A robot's wrist turns about a fixed 15 mm axle, and one of these parts at each end holds the axle and the sleeve round it in place. Axle, sleeve (15 mm inside, 20 mm outside) and the surrounding housing boss, 38 mm across, all end in one plane, and the axle has an M5 thread 11 mm deep in its centre. A bevel gear pushes the sleeve outward with up to about 200 N, paint mist reaches the part from outside, tightening must not squeeze the wrist's bearings, and 240 are needed a year.

The three ends lie in one plane, so a flat disc can serve them all. It seats on the axle's end, and the screw's force closes there instead of running through sleeve and bearings. The sleeve is merely stopped by the same face.

The disc is 30 mm across. It overlaps the 20 mm sleeve by 5 mm all round and rests on the housing boss, yet stays inside the boss's 38 mm edge. It thereby also covers the joint between sleeve and housing against paint.

The gear's 200 N is a small load for one M5 screw and for a 3 mm disc, since the sleeve pushes only a few millimetres outside the screw head. A 5.5 mm hole takes the screw; at 12 mm long it has 9 mm in the thread. The cap is turned from 6061 bar, with chamfered rims because a painter's hands come near the wrist.

The model, in build123d:

```python
"""Wrist cap."""

from build123d import *

LEAD_IN = 0.5  # chamfer on the edges of turned pieces
CLEAR = {3: 3.4, 4: 4.5, 5: 5.5, 6: 6.6, 8: 9, 10: 11, 12: 13.5}
WRIST_CAP = (30, 3)


def half_section(outside, inside=None, edge=LEAD_IN):
    """What is revolved to a turned piece. outside, inside: z, diameter, z, diameter, ... z, with z rising; a pair of diameters is a cone. Square outer edges get a chamfer."""
    def chain(steps):
        ends = [(d if isinstance(d, tuple) else (d, d), z0, z1) for z0, d, z1 in zip(steps[::2], steps[1::2], steps[2::2])]
        points = [Vector(d / 2, z) for pair, z0, z1 in ends for d, z in zip(pair, (z0, z1))]
        return [p for p, q in zip(points, points[1:] + [None]) if q is None or p != q]

    corners, points = chain(outside) + chain(inside or (outside[0], 0, outside[-1]))[::-1], []
    for before, here, after in zip(corners[-1:] + corners[:-1], corners, corners[1:] + corners[:1]):
        u, v = (here - before).normalized(), (after - here).normalized()
        broken = edge and here.X > 0 and u.cross(v).Z > 0.999 and min((here - before).length, (after - here).length) > 2.4 * edge
        points += [here - u * edge, here + v * edge] if broken else [here]
    with BuildSketch(Plane.XZ) as sketch:
        Polygon(*points, align=None)
    return sketch.sketch


with BuildPart() as cap:
    revolve(half_section((0, *WRIST_CAP), (0, CLEAR[5], WRIST_CAP[1])))

result = cap.part
```
